The condenser under a microscope's stage rises and falls 10 mm on a brass dovetail slide. Two of these parts, one on each side, hold that slide against the flat front of a bracket. At 4,000 instruments we need 8,000 a year.

Measure from the bracket's centreline and lower edge. The slide is 8 mm thick, with 60° flanks that would meet the bracket face 14.96 mm from the centreline. It is 61 mm long, and its lower end travels from 0 to 10 mm. It should have about 0.04 mm of play at each flank.

The bracket is about 46 mm wide and has M3 threads 18.5 mm out, at heights of 9 and 59 mm. It flares forward above 68.5 mm. A 20 mm wide arm on top of the slide descends between the two parts to a height of 61 mm.

Slide and condenser weigh at most 3 N, acting up to 46 mm in front of the bracket. Surfaces are wiped with ethanol.

Each block is a bar of 6061-T6, 8 mm thick like the slide, with one 60° flank milled along it. The load is small: 3 N at 46 mm, shared over 58 mm of guided length, gives 3 x 46 / 58 = 2.4 N. Aluminium is ample, and it runs well against brass.

At 68 mm long, the block holds the whole slide at its lowest position and 58 mm of it at the top, and ends 0.5 mm below the flare. The flank starts 15 mm from the centreline at the bracket. I stop its thin edge at 11 mm, which blunts it and leaves 1 mm beside the descending arm.

Two 3.4 mm holes let the block shift 0.2 mm either way, so the play can be set before tightening. Counterbores 6 mm wide and 3.5 mm deep sink the M3 cap heads. The holes lie 9 mm from each end, so the same piece, turned over end to end, fits either side. It is painted, except on the flank and the back, which are masked: a coat of paint is about as thick as the play, and the slide would wear it off.

The model, in build123d:

```python
"""Guide block. X points forward from the optical axis, Y sideways from the bracket's centreline and Z up from the stage's top face.
The bracket's front face is at x = -46 and its lower edge at z = -105."""

from math import radians, tan
from build123d import *

AFT = (-1, 0, 0)
CUT = Mode.SUBTRACT
FLANK = tan(radians(30))  # 60 degree dovetails


def holes(d, depth, along, places, **more):
    return [dict(at=at, along=along, d=d, depth=depth, **more) for at in places]


BRACKET_FRONT = -46
BRACKET_HALF = 23
BRACKET_LOW = -105
GIB_T = 8
GIB_TOP = -37
CARRIER_HALF = 15
GIB_EDGE = 11
GIB_HOLES = holes(3.4, 9, AFT, [(BRACKET_FRONT + GIB_T, 18.5, z) for z in (BRACKET_LOW + 9, GIB_TOP - 9)], seat=(6, 3.5))


def turned(*outline, mode=Mode.ADD):
    """Revolves an outline of (diameter, z) about Z; a third number rounds that corner."""
    with BuildSketch(Plane.XZ) as section:
        figure([(d / 2, *rest) for d, *rest in outline])
    revolve(section.sketch, Axis.Z, mode=mode)


def figure(corners):
    """A polygon in the open sketch; a third number rounds that corner."""
    with BuildSketch() as flat:
        Polygon(*[c[:2] for c in corners], align=None)
        for x, y, r in (c for c in corners if len(c) == 3):
            fillet(flat.vertices().sort_by_distance((x, y, 0))[0], r)
    add(flat.sketch)


def oblong(x0, x1, y0, y1, *r):
    return [(x0, y0, *r), (x1, y0, *r), (x1, y1, *r), (x0, y1, *r)]


def prism(corners, start, end, draft=0, plane=Plane.XY, mode=Mode.ADD, blend=0):
    """Extrudes a polygon from start to end along the plane's normal; it narrows by the draft, and blend rounds its far edges."""
    with BuildSketch(plane.offset(start)) as section:
        figure(corners)
    solid = extrude(section.sketch, end - start, taper=draft, mode=Mode.PRIVATE).solid()
    if blend:
        solid = solid.fillet(blend, solid.faces().sort_by(Axis((0, 0, 0), plane.z_dir * (end - start)))[-1].edges())
    add(solid, mode=mode)


def block(x0, x1, y0, y1, z0, z1, mode=Mode.ADD):
    prism(oblong(x0, x1, y0, y1), z0, z1, mode=mode)


def dovetail(half, floor, mouth, middle=0):
    narrow = half - abs(mouth - floor) * FLANK
    return [(middle - half, floor), (middle + half, floor), (middle + narrow, mouth), (middle - narrow, mouth)]


def drill(table):
    """Cuts a table of holes, with their points, threads, countersinks and counterbores."""
    cutters = []
    for h in table:
        d, depth = h.get("ream", h["d"]), h["depth"]
        mouth = [(d, -1)]
        if "tap" in h or "seat" in h:
            wide, deep = h.get("seat") or (h["tap"], h["tap_depth"])
            mouth = [(wide, -1), (wide, deep), (d, deep)]
        if "countersink" in h:
            mouth = [(h["countersink"], -1), (h["countersink"], 0), (d, (h["countersink"] - d) / 2)]
        with BuildPart() as cutter:
            turned((0, -1), *mouth, (d, depth), (0, depth + 0.3 * d))
        cutters.append(Plane(h["at"], z_dir=h["along"]).location * cutter.part)
    add(cutters, mode=CUT)


with BuildPart() as p:
    block(BRACKET_FRONT, BRACKET_FRONT + GIB_T, GIB_EDGE, BRACKET_HALF, BRACKET_LOW, GIB_TOP)
    prism([(x, y) for y, x in dovetail(CARRIER_HALF, BRACKET_FRONT, BRACKET_FRONT + GIB_T)], BRACKET_LOW, GIB_TOP, mode=CUT)
    drill(GIB_HOLES)

result = p.part
```
